- A closed cap over a motor's encoder and wiring, carrying two cable receptacles on top.
- Datum: joint face, z rearward from it, y up from the shaft's axis.
- End plate in front (the shield): 115 mm square, with a centring spigot 100.9 mm across and 3 mm high. M4 threads at radius 58.5 on the diagonals, 12 mm deep. Its own four M5 screws lie beside them at the same radius, 36° above and below the x axis on each side, with their heads sunk below the joint face. Its gasket runs 55.2 mm from the axis along the flats and inside the screws.
- Inside: encoder 48 mm across, back to z = 31; wire loops out to x = ±43; wires back to z = 39.
- Receptacles: on a flat at y = 57.5, centred at x = ±20, z = 23. Bases 25.7 mm square, each with four M3 × 8 screws on a 19.8 mm square, an O-ring 19 mm across, and a bundle of leads through the middle.
- Water jets outside. The motor may take up 180 mm of length, of which 65 is left from this joint.
- One per motor, 5,000 a year.

A deep box with bosses suits die casting, so it is A380, 45 mm deep with a 3 mm end wall. The sides lean 0.7° outside and 1.5° inside to leave the die. That lean would tilt the top by about 0.5 mm over its length, so the top is milled flat for the receptacles' O-rings. The joint face is milled too.

The wall under the top is too thin for a blind M3 thread. A rib 5.6 mm wide runs under each pair of receptacle screws and takes the threads 7 mm deep without breaking through. A 12 mm hole between the screws passes the leads.

The recess for the spigot is 3.5 mm deep, so the 3 mm spigot never bottoms and the joint closes on its face.

Wells from the rear bring the M4 heads down to 7 mm above the joint, where a 16 mm screw reaches 9 mm into the plate. Screws through the full depth would be over 50 mm long.

The model, in CadQuery:

```python
"""Rear cover."""

from math import cos, radians, sin, tan
import cadquery as cq

FRAME = 115
HALF = FRAME / 2
LENGTH = 160
SCREW_R = 58.5
SHIELD_SCREW_ANGLE = 36  # from the x axis: the shield's screws lie beside the cover's, outside the gasket
SMALL_SCREW_D = 3
LEAD_IN = 0.5
STOCK = 0.6  # on the machined faces of the die castings
FLANGE_T = 11
HOUSING_L = 92
TAP_DRILL = {3: 2.5, 4: 3.3, 5: 4.2, 6: 5}
SHIELD_Z = FLANGE_T + HOUSING_L
SHIELD_T = 12
REAR_D = 134
SHIELD_END = SHIELD_Z + SHIELD_T
COVER_SEAT_D = 101
COVER_SPIGOT = 3
COVER_SEAT_DEPTH = COVER_SPIGOT + 0.5  # the spigot's tip stays clear, so that the cover bears on its joint face alone
GASKET_LAND = 1.7
GASKET_RUNS = [(0, 55.2), (90, 28), (40.5, 52), (-45, -5.3), (54, 64.5), (90, 55.2)]  # a quarter of its line: the way that each straight faces, and its distance from the axis
GASKET_BENDS = [5, -6.3, -5.3, 3.8, 15]  # radii between them, negative round the screws
COVER_Z = SHIELD_END
COVER_L = LENGTH - COVER_Z
COVER_WALL, COVER_GRIP, COVER_WELL_D, COVER_CLEAR = 3, 7, 8.5, 4.5
COVER_DRAFT_OUT, COVER_DRAFT_IN = 0.7, 1.5
COVER_RIB_W, COVER_RIB_DEPTH, COVER_CORNER_R, WIRE_HOLE_D = 5.6, 10.5, 2, 12
PAD_THREAD, PAD_DRILLED = 7, 8.3
SOCKET_X = 20
SOCKET_Z = 138
BASE_PITCH = 19.8


def polar(r, angle):
    return r * cos(radians(angle)), r * sin(radians(angle))


COVER_SCREWS = [polar(SCREW_R, 45 + 90 * k) for k in range(4)]
BASE_SCREWS = [(i * BASE_PITCH / 2, j * BASE_PITCH / 2) for i in (-1, 1) for j in (-1, 1)]
WIRE_HOLES = [(side * SOCKET_X, SOCKET_Z - COVER_Z) for side in (1, -1)]  # x and z on the cover's top
PAD_HOLES = [(x + u, z + v) for x, z in WIRE_HOLES for u, v in BASE_SCREWS]


def revolved(*corners, angle=360):
    """A closed section through (r, z) corners, revolved about the z axis."""
    return cq.Workplane("XZ").polyline(corners).close().revolve(angle, (0, 0, 0), (0, 1, 0))


def lean(depth, draft):
    return depth * tan(radians(draft))


def tapped_hole(size, thread, drilled):
    """A blind tapped hole with its drill point, from z = 0 downward."""
    core = TAP_DRILL[size] / 2
    return revolved((0, 0), (size / 2, 0), (size / 2, -thread), (core, -thread), (core, -drilled), (0, -drilled - lean(core, 20)))


def turned(x, y, angle):
    c, s = polar(1, angle)
    return x * c - y * s, x * s + y * c


def coring(radius, width, start, end, mouth, floor, angle):
    """A drafted pocket along an arc, with round ends and a rounded floor."""
    top = width / 2
    bottom = top - lean(mouth - floor, angle)
    half_cone = cq.Workplane(
        obj=cq.Solid.makeCone(bottom, top, mouth - floor, cq.Vector(radius, 0, floor), cq.Vector(0, 0, 1), 180)
    )
    return (
        revolved((radius - bottom, floor), (radius + bottom, floor), (radius + top, mouth), (radius - top, mouth), angle=end - start)
        .union(half_cone.rotate((0, 0, 0), (0, 0, 1), end - start))
        .union(half_cone.rotate((radius, 0, 0), (radius, 0, 1), 180))
        .faces("<Z")
        .edges()
        .fillet(0.7)
        .rotate((0, 0, 0), (0, 0, 1), start)
    )


def gasket_line(inset=0):
    """What the gasket's middle line encloses, less an inset: it follows the cover's walls, and passes inside the screws."""
    quarter = []
    for (a, p), (b, q), bend in zip(GASKET_RUNS, GASKET_RUNS[1:], GASKET_BENDS):
        c, s = polar(1, b - a)
        quarter.append((*turned(p - inset, (q - inset - (p - inset) * c) / s, a), abs(bend - inset)))
    half = quarter + [(-x, y, r) for x, y, r in quarter[::-1]]
    corners = half + [(-x, -y, r) for x, y, r in half]
    sketch = cq.Sketch().polygon([(x, y) for x, y, _ in corners + corners[:1]])
    for x, y, r in corners:
        sketch = sketch.reset().vertices(cq.selectors.NearestToPointSelector((x, y, 0))).fillet(r)
    return sketch.reset()


def cover_casting():
    depth, floor, top = COVER_L + STOCK, COVER_L - COVER_WALL, STOCK / 2 + lean(COVER_L + STOCK, COVER_DRAFT_OUT)
    room = (
        gasket_line(GASKET_LAND)
        # A rib under each pair of receptacle screws
        .push([(x, HALF) for x, _ in PAD_HOLES[::2]])
        .slot(2 * COVER_RIB_DEPTH - COVER_RIB_W, COVER_RIB_W, 90, mode="s")
        .reset()
        .vertices(cq.selectors.BoxSelector((-HALF, HALF - COVER_RIB_DEPTH + COVER_RIB_W, -1), (HALF, HALF, 1)))
        .fillet(COVER_CORNER_R)
        .reset()
    )
    pocket = (
        cq.Workplane("XY", origin=(0, 0, -STOCK))
        .placeSketch(room)
        .extrude(floor + STOCK, taper=COVER_DRAFT_IN)
        .faces(">Z")
        .edges()
        .fillet(0.7)
    )
    casting = (
        cq.Workplane("XY", origin=(0, top / 2, -STOCK))
        .rect(FRAME, FRAME + top)
        .extrude(depth, taper=COVER_DRAFT_OUT)
        .intersect(revolved((0, -STOCK), (REAR_D / 2, -STOCK), (REAR_D / 2 - lean(depth, COVER_DRAFT_OUT), COVER_L), (0, COVER_L)))
        .faces(">Z")
        .edges()
        .chamfer(LEAD_IN)
        .cut(pocket)
    )
    # A well for each screw, drawn out to core the boss over the shield's screw beside it
    for ends in [(a + side * 45, a + side * SHIELD_SCREW_ANGLE) for a in (0, 180) for side in (-1, 1)]:
        casting = casting.cut(
            coring(SCREW_R, COVER_WELL_D + 2 * lean(COVER_L - COVER_GRIP, COVER_DRAFT_IN), *sorted(ends), COVER_L, COVER_GRIP, COVER_DRAFT_IN)
        )
    return casting


# Milled: the joint face, the top, and the seat for the shield's spigot
seat = COVER_SEAT_D / 2
cover = (
    cover_casting()
    .intersect(cq.Workplane("XY", origin=(0, HALF - FRAME, 0)).box(2 * FRAME, 2 * FRAME, FRAME, centered=(True, True, False)))
    .cut(revolved((0, 0), (seat + LEAD_IN, 0), (seat, LEAD_IN), (seat, COVER_SEAT_DEPTH), (0, COVER_SEAT_DEPTH)))
    .cut(cq.Workplane("XY").pushPoints(COVER_SCREWS).circle(COVER_CLEAR / 2).extrude(COVER_L))
)
cover = (
    cover.copyWorkplane(cq.Workplane("ZX", origin=(0, HALF, 0)))
    .pushPoints([(z, x) for x, z in WIRE_HOLES])
    .cskHole(WIRE_HOLE_D, WIRE_HOLE_D + 2 * LEAD_IN, 90, depth=COVER_RIB_DEPTH)
)
pad_hole = tapped_hole(SMALL_SCREW_D, PAD_THREAD, PAD_DRILLED).rotate((0, 0, 0), (1, 0, 0), -90)
for x, z in PAD_HOLES:
    cover = cover.cut(pad_hole.translate((x, HALF, z)))

result = cover
```
